Background: at one end of a stage's carriage the ball nut's bore lies open, just where the end buffer strikes. This part keeps the blow off the nut. Datum: the carriage's end face, the screw's axis.
- Blow 2.9 kN, from a horseshoe buffer 21 mm outside, 13 mm bore, open at the top. Contact must lie 2.5 mm out from the end face.
- Carriage: 28.2 wide, bore 24.4, top 5 mm above the axis. Only the steel at either side of the bore may take the blow. It has an M1.6 thread at each side, 12.6 mm out from the axis and 5.4 mm below it.
- The nut's end lies 24 mm inside the bore and must stay clear.
- Screw, 12 mm, turns through it. It must go on and off over the shaft.
- Below, a plastic ball guide fills the width up to 7.3 mm under the axis, with a 12.2 mm radius saddle about it.
- Channel walls at ±14.8; a strip passes above the carriage's end.
- One per stage, 1,500 a year.

The plate is a short beam across the bore, and only 2.5 mm of it may stand outside. So it gets its depth inward: a spigot, 24 mm across and 6 mm long, enters the bore, centres the plate and ends 18 mm short of the nut.

Under the bore the section is then 5.25 mm high and 8.5 mm deep. Half the blow gives 1,450 × 6.5 / (5.25 × 8.5² / 6) = 149 MPa, against at least 305 MPa yield for C45. With the outer 2.5 mm alone it would be far past yield.

Two ears, 28.6 mm across, rest on the steel beside the bore and stay 0.5 mm from the channel. They start just above the ball guide; the belly follows its saddle. A 13.5 mm bore clears the screw, and a 12 mm gap above follows the buffer's opening.

Two M1.6 screws only keep it on, since the blow presses it home. Spigot and seats are milled in one set-up, so they are square.

CAD program (CadQuery, mm):

```python
"""Stop plate. Spans the mouth of the nut's bore, and passes the buffer's blow to the block's end at x = 0; its spigot stiffens it, and ends well short of the nut.

x points out of the carriage; z is counted from the stage's mounting face, so the screw's axis lies at z = 20.5."""

import math

import cadquery as cq

STROKE = 250
OVERTRAVEL = 2.5
BODY_L = STROKE + 216
AXIS_Z = 20.5  # screw and motor
STROKE_START = 78  # past each stop, 5.2 are free for the buffer to give
MOTOR_STOP = STROKE_START + STROKE + OVERTRAVEL
CLEARANCE = {1.6: 1.8, 2: 2.2, 2.5: 2.9, 3: 3.4, 4: 4.5}
CAP_L, HOUSING_L = 10, 74
BASE_L = BODY_L - CAP_L - HOUSING_L
HOUSING_X = CAP_L + BASE_L
TURN_TOP = 13.2
BLOCK_L = 80
DECK_Z = 25.5
GAP_W = 12
TABLE_Z = 37
NUT_D = 24
NUT_WAY_D = 13.5
BUFFER_L = 15
TONGUE_L = 4
MOTOR_FACE_X = HOUSING_X - TONGUE_L  # the face that the buffer stands on
STOP_T = MOTOR_FACE_X - BUFFER_L - (MOTOR_STOP + BLOCK_L / 2)  # the stop plate's ears, which bear on the block's end
STOP_W, STOP_EAR_Z, STOP_R, STOP_SPIGOT_L = 28.6, TURN_TOP + 0.2, 1, 6
STOP_SCREW_AT = (12.6, 15.1)
STOP_SCREW_D = 1.6
LEAD_IN = 0.5  # bevel at the spigot's tip
SIDES = (-1, 1)


def stop_ears():
    """Seen along the travel: two ears over the ball guide, and a belly in its saddle."""
    belly_y = math.sqrt(r**2 - (AXIS_Z - STOP_EAR_Z) ** 2)  # where the belly leaves the ears
    return (
        cq.Workplane("YZ")
        .moveTo(-STOP_W / 2, DECK_Z)
        .lineTo(STOP_W / 2, DECK_Z)
        .lineTo(STOP_W / 2, STOP_EAR_Z)
        .lineTo(belly_y, STOP_EAR_Z)
        .threePointArc((0, AXIS_Z - r), (-belly_y, STOP_EAR_Z))
        .lineTo(-STOP_W / 2, STOP_EAR_Z)
        .close()
        .extrude(STOP_T)
        .edges("|X")
        .fillet(STOP_R)
    )


r, tip = NUT_D / 2, -STOP_SPIGOT_L

spigot = (
    cq.Workplane("YZ", origin=(tip, 0, AXIS_Z))
    .circle(r)
    .extrude(STOP_SPIGOT_L)
    .faces("<X")
    .edges()
    .chamfer(LEAD_IN)
    .cut(
        cq.Workplane("XY", origin=(tip, 0, DECK_Z)).box(
            STOP_SPIGOT_L, NUT_D, TABLE_Z - DECK_Z, centered=(False, True, False)
        )
    )
)

# the screw's way, open to the top
way = cq.Workplane("YZ", origin=(tip, 0, AXIS_Z)).circle(NUT_WAY_D / 2).extrude(STOP_T - tip)
gap = cq.Workplane("XY", origin=(tip, 0, AXIS_Z)).box(
    STOP_T - tip, GAP_W, DECK_Z - AXIS_Z, centered=(False, True, False)
)

screw_y, screw_z = STOP_SCREW_AT
screws = (
    cq.Workplane("YZ")
    .pushPoints([(s * screw_y, screw_z) for s in SIDES])
    .circle(CLEARANCE[STOP_SCREW_D] / 2)
    .extrude(STOP_T)
)

result = stop_ears().union(spigot).cut(way).cut(gap).cut(screws)
```
